One side of a robot's wrist swings on a hollow pivot that is fixed in the forearm's fork. A drive stem runs through its middle. We need 1,500 pivots a year.

Zero is the fork's outer face; positive is outward.
- Fork: bore 40, six M3 threads on a 49 mm circle, evenly spaced.
- Wrist's ball bearing: bore 35, from −12 to −5 mm. The pivot slides into it, and an O-ring 35 × 1.5 must seal the joint at its outer face.
- Stem's bearing: outside 24, from −3 to +7 mm, put in from the wrist's side.
- Bevel gears turn inside, inward of −3 mm; they need 31 mm clear.
- A pulley cups over the outside: bore 59 from +3 mm, web at +9 mm.

The radial load at the wrist's bearing peaks at 1.1 kN. For service the pivot must come out of the fork without prying. Grease is inside.

All the fits lie on one axis, so this is a turned part, with the holes drilled and tapped afterwards. The clear 31 mm inside a 35 mm bearing leaves a thin wall: the bore is 31.5 mm and the wall 1.7 mm. C45 is about three times as stiff as aluminium, which helps so thin a ring to stay round. With 1.1 kN acting 8.5 mm from the fork's face, the ring section sees 9,350 / 1,450 mm³ = 6 MPa.

The 35 mm land slides into the bearing with 0.03 mm of play. The step to the 40 mm pilot stands 1.15 mm off the bearing's face, which squeezes the 1.5 mm O-ring by about a quarter.

The flange is 56 mm across and 4 mm thick, so it fits inside the pulley's 59 mm cup. Beyond it, a 31 mm neck holds the stem's bearing against a 21 mm lip and ends 0.6 mm short of the pulley's web.

Two M3 threads between the six screw holes jack the pivot out of the fork. Black oxide suits a greased part.

The model, in OpenSCAD:

```openscad
// Trunnion. It lies along z, which points outward from the wrist's centre; the fork's outer face, the brief's zero, is z = 60.

$fn = 96;

eps = 0.01;

LEAD = 0.5;  // lead-in chamfer of seats and pilots
BORE_LEAD = 0.3;
FIT = 0.03;  // play of a pilot: taken off its diameter
TIGHT = 0.01;  // a small bearing's seat is H7 on this much under size, which at 24 mm is close to J7
CLEAR = 3.4;  // M3 screws

PRONG_Y = 60;
TRUNNION_PCD = 49;
TRUNNION_PILOT = 40;
TRUNNION_END = 68.4;
// the trunnion slides in its bearing, sealed by an O-ring, and two M3 threads jack it out of the fork
TRUNNION_GAP = 1.15;
JACK_ANGLES = [90, 270];
JACK_THREAD = 3;
EAR_OUT = 55;
SUPPORT_BEARING = [35, 47, 7];
STEM_BEARING = [12, 24, 10];
STEM_Y = 57;
STEM_SHOULDER = STEM_Y + STEM_BEARING[2];
FLANGE = [56, 4];  // diameter, thickness

START = EAR_OUT - SUPPORT_BEARING[2];
SEAT_END = EAR_OUT + TRUNNION_GAP;
FLANGE_TOP = PRONG_Y + FLANGE[1];

// Radii of the turned lands
support_r = (SUPPORT_BEARING[0] - FIT) / 2;
pilot_r = (TRUNNION_PILOT - FIT) / 2;
flange_r = FLANGE[0] / 2;
end_r = 31 / 2;

// Radii of the bores
relief_r = 31.5 / 2;
stem_r = (STEM_BEARING[1] - TIGHT) / 2;
through_r = 21 / 2;

outside = [
    [support_r - LEAD, START],
    [support_r, START + LEAD],
    [support_r, SEAT_END],
    [pilot_r - LEAD, SEAT_END],
    [pilot_r, SEAT_END + LEAD],
    [pilot_r, PRONG_Y],
    [flange_r - LEAD, PRONG_Y],
    [flange_r, PRONG_Y + LEAD],
    [flange_r, FLANGE_TOP - LEAD],
    [flange_r - LEAD, FLANGE_TOP],
    [end_r, FLANGE_TOP],
    [end_r, TRUNNION_END - LEAD],
    [end_r - LEAD, TRUNNION_END]
];

// From the outer end back to the start
inside = [
    [through_r + BORE_LEAD, TRUNNION_END],
    [through_r, TRUNNION_END - BORE_LEAD],
    [through_r, STEM_SHOULDER + BORE_LEAD],
    [through_r + BORE_LEAD, STEM_SHOULDER],
    [stem_r, STEM_SHOULDER],
    [stem_r, STEM_Y + BORE_LEAD],
    [stem_r + BORE_LEAD, STEM_Y],
    [relief_r, STEM_Y],
    [relief_r, START + BORE_LEAD],
    [relief_r + BORE_LEAD, START]
];

module flange_holes(d, angles) {
    for (a = angles)
        rotate([0, 0, a])
            translate([TRUNNION_PCD / 2, 0, PRONG_Y - eps])
                cylinder(d = d, h = FLANGE[1] + 2 * eps);
}

difference() {
    rotate_extrude()
        polygon(concat(outside, inside));

    // screw holes
    flange_holes(CLEAR, [0 : 60 : 300]);

    // jacking threads
    flange_holes(JACK_THREAD, JACK_ANGLES);
}
```
